Three planet pins stand in a carrier and need their free ends held. Design the plate that does it, in a wheel's greased planetary gear. The pins are 10 mm h6, hardened, on a 45 mm circle at 120 degree steps, and must grip in the plate. They end 4.7 mm above the carrier's posts, on which the plate lies. The posts have M4 threads on a 52 mm circle, midway between the pins. A sun gear 21 mm across turns through the middle. Fixed teeth surround the plate at 69 mm diameter, and another carrier turns 6.7 mm above the posts. Each pin carries up to 2.8 kN, about half of it at this end. Any plate has to fit any carrier. We make 300 gears a year.

Everything here happens in one plane, so a flat disc is enough: S355, 5 mm thick and 67 mm across. That leaves 1 mm to the surrounding teeth and 1.7 mm to the next carrier. The screws are countersunk, because their heads wouldn't fit in that gap.

The 26 mm middle hole clears the sun by 2.5 mm all round and still leaves 4.5 mm of steel inside each pin hole. A pin presses on its hole with 1,400 N / (10 × 4.7 mm²) = 30 N/mm², so plain structural steel will do.

Laser cutting gives the outline but isn't accurate enough for the pins. Their holes are drilled small, circled true and reamed to 9.97 mm H7 in one set-up, which makes the pins 0.006 to 0.03 mm tight. Each hole's axis is held within a 0.015 mm zone. That is what lets plates and carriers be mixed without matching them in pairs.

The model, in FreeCAD:

```python
"""Second cheek."""

import math
import FreeCAD as App
import Part
from FreeCAD import Vector

PIN_PRESS = 0.03  # off the diameter of a planet pin's reamed hole; the pins are h6, as the needles that run on them ask
CLEAR = {3: 3.4, 4: 4.5, 5: 5.5, 6: 6.6, 8: 9}
SUNK_HEAD = 2.24  # ISO 10642, times the thread
MODULE = 0.6
SECOND_SUN = 33
SECOND_PLANET = 42
SECOND_ORBIT = MODULE * (SECOND_SUN + SECOND_PLANET) / 2
PLANET_ANGLES = (0, 120, 240)
POST_R = 26
SECOND_CHEEK_T = 5
SECOND_CARRIER_R = 33.5
SECOND_PIN = (10, 32)
SECOND_CHEEK_BORE = 26


def polar(r, angle):
    return r * math.cos(math.radians(angle)), r * math.sin(math.radians(angle))


def circle_of(r, angles):
    return [polar(r, a) for a in angles]


def spread(count, first=0):
    return [first + 360 * k / count for k in range(count)]


def at_height(z, points):
    return [Vector(x, y, z) for x, y in points]


def bore(top, d, depth):
    return Part.makeCylinder(d / 2, depth, top - Vector(0, 0, depth))


def countersunk(top, d, depth):
    head = SUNK_HEAD * d / 2
    sink = Part.makeCone(0, head, head, top - Vector(0, 0, head))
    return bore(top, CLEAR[d], depth).fuse(sink)


POST_HOLES = circle_of(POST_R, spread(3, 60))
r = SECOND_CARRIER_R
middle = SECOND_CHEEK_BORE
thick = SECOND_CHEEK_T
orbit = SECOND_ORBIT
pin = SECOND_PIN[0]

plate = Part.makeCylinder(r, thick)
plate = plate.cut(Part.makeCylinder(middle / 2, thick))
for top in at_height(thick, circle_of(orbit, PLANET_ANGLES)):
    plate = plate.cut(bore(top, pin - PIN_PRESS, thick))
for top in at_height(thick, POST_HOLES):
    plate = plate.cut(countersunk(top, 4, thick))

result = plate.removeSplitter()
Part.show(result)
```
